The tool end of our robot shows its state by a band of light that can be seen from every side. A lamp strip is already chosen; what's missing is the cover over it.

Measure from the front face of the tool body, which is 115 mm across. The cover plate's rim, also 115 across, lies 7.5 mm in front of that face. Between them runs the plate's round skirt, 107.9 across, with the strip stuck round it: 1.8 thick, from 2.0 to 7.0. The strip's red, green and blue chips shouldn't show one by one. The part slips over the skirt before the plate is screwed down, and may stand up to 2 mm proud of the 115 so that the light is seen along the arm. It gets knocks and coolant mist; the strip is sealed by itself. We need 400 a year.

Knocks rule out acrylic, so the ring is polycarbonate, in an opal grade that spreads the lamps' light into one line. At 400 a year I turn it from tube and do without a mould. Coolant is polycarbonate's weak side: its mist can crack a ring that still holds stress from turning. So the rings are turned dry and then annealed at about 120 °C, and in place they carry no load. A strongly alkaline coolant still attacks them in time; a ring that shows fine cracks is replaced.

It is an L in section. The outer wall is 2.4 mm thick, from 112.2 to 117 across, and leaves about 0.3 mm over the strip. At the body's side a lip 1.5 thick reaches in to 108.2 and centres the ring on the skirt; it ends 0.5 short of the strip.

The ring is 7.35 wide in a 7.5 gap. The plate therefore seats on metal and the plastic is never squeezed by the screws. At 117 across it stands 1 mm proud of the body, enough to be seen along the arm, and 1 mm chamfers on both outer edges take the sharpness off for hands and sleeves.

CAD program (CadQuery, mm):

```python
"""Light ring."""

import math
import cadquery as cq

EDGE = 0.5  # lead-in chamfer
LIGHT_WIDTH, LIGHT_D = 7.5, 117
PLATE_PILOT_D = 108
STRIP_THICK = 1.8  # the lamp strip behind the light ring
LIGHT_LIP, LIGHT_ROOM = 1.5, 0.3  # the lip that centres the light ring, and the room round the strip


def chamfered(corners):
    """A half section from corners (r, z) or (r, z, chamfer)."""
    points = []
    for before, (r, z, *size), after in zip(corners[-1:] + corners, corners, corners[1:] + corners[:1]):
        if size and size[0]:
            for other in (before, after):
                step = size[0] / math.hypot(other[0] - r, other[1] - z)
                points.append((r + (other[0] - r) * step, z + (other[1] - z) * step))
        else:
            points.append((r, z))
    return points


def light_ring_section():
    """Opal polycarbonate, which evens out the strip's light."""
    lip, room, top = PLATE_PILOT_D / 2 + 0.1, PLATE_PILOT_D / 2 + STRIP_THICK + LIGHT_ROOM, LIGHT_WIDTH - 0.15
    return chamfered([(lip, 0, 0.3), (LIGHT_D / 2, 0, 1), (LIGHT_D / 2, top, 1), (room, top, 0.3), (room, LIGHT_LIP), (lip, LIGHT_LIP, EDGE)])


points = light_ring_section()

result = cq.Workplane("XZ").polyline(points).close().revolve(360, (0, 0, 0), (0, 1, 0))
```
